A tall sheet-steel case on the robot's deck houses the slack of a cable. Design the base that it stands on. Zero is the middle of the case's back edge, y forward.

The case is 54 mm wide, 134 mm deep and 621 mm high, of 2 mm steel sheet. Its front and sides are joined to the base for good; its back comes off for service. The deck has two M5 threads on the centreline, at y -9 and y 146. The deck ends 18 mm behind the case and 30 mm to the left of the centreline.

The case weighs about 5 kg. Allow a 2 g jolt, 100 N sideways at half height. The deck is hosed and gets hot. We make 200 a year, and the case must come off the deck without being taken apart.

Because the case has to come off whole, its screws must lie outside it. The base is therefore longer than the case: 17 mm behind and 20 mm in front, 171 mm in all. The M5 heads, 8.5 mm across, then clear the sheet by more than 4 mm at both ends.

Across, it is 60 mm wide, 3 mm more than the case on each side, which gives the weld an edge to sit on and just reaches the deck's limit. Width also matters for tipping, since both screws are on the centreline. A jolt gives 100 × 0.31 = 31 N m; over the 30 mm to the edge that pulls with about 1 kN, or 0.5 kN a screw.

The plate is 6 mm S235, much stiffer than the 2 mm walls and of a steel that welds to them easily. It is laser cut with two 5.5 mm holes and 4 mm corners, then welded and painted with the case.

The part in OpenSCAD (millimetres):

```openscad
// Case foot.

$fn = 96;

CASE_LONG = 134;
CASE_FOOT_T = 6;
CASE_FOOT_SCREWS = [[0, -9], [0, CASE_LONG + 12]];
eps = 0.01;

module panel(u0, u1, v0, v1, radius) {
    translate([u0 + radius, v0 + radius])
        offset(r = radius)
            square([u1 - u0 - 2 * radius, v1 - v0 - 2 * radius]);
}

// Plain holes down from a height.
module holes(z, points, diameter, depth) {
    for (p = points)
        translate([p[0], p[1], z - depth - eps])
            cylinder(d = diameter, h = depth + 2 * eps);
}

difference() {
    linear_extrude(CASE_FOOT_T)
        panel(-30, 30, -17, CASE_LONG + 20, 4);
    holes(CASE_FOOT_T, CASE_FOOT_SCREWS, 5.5, CASE_FOOT_T);
}
```
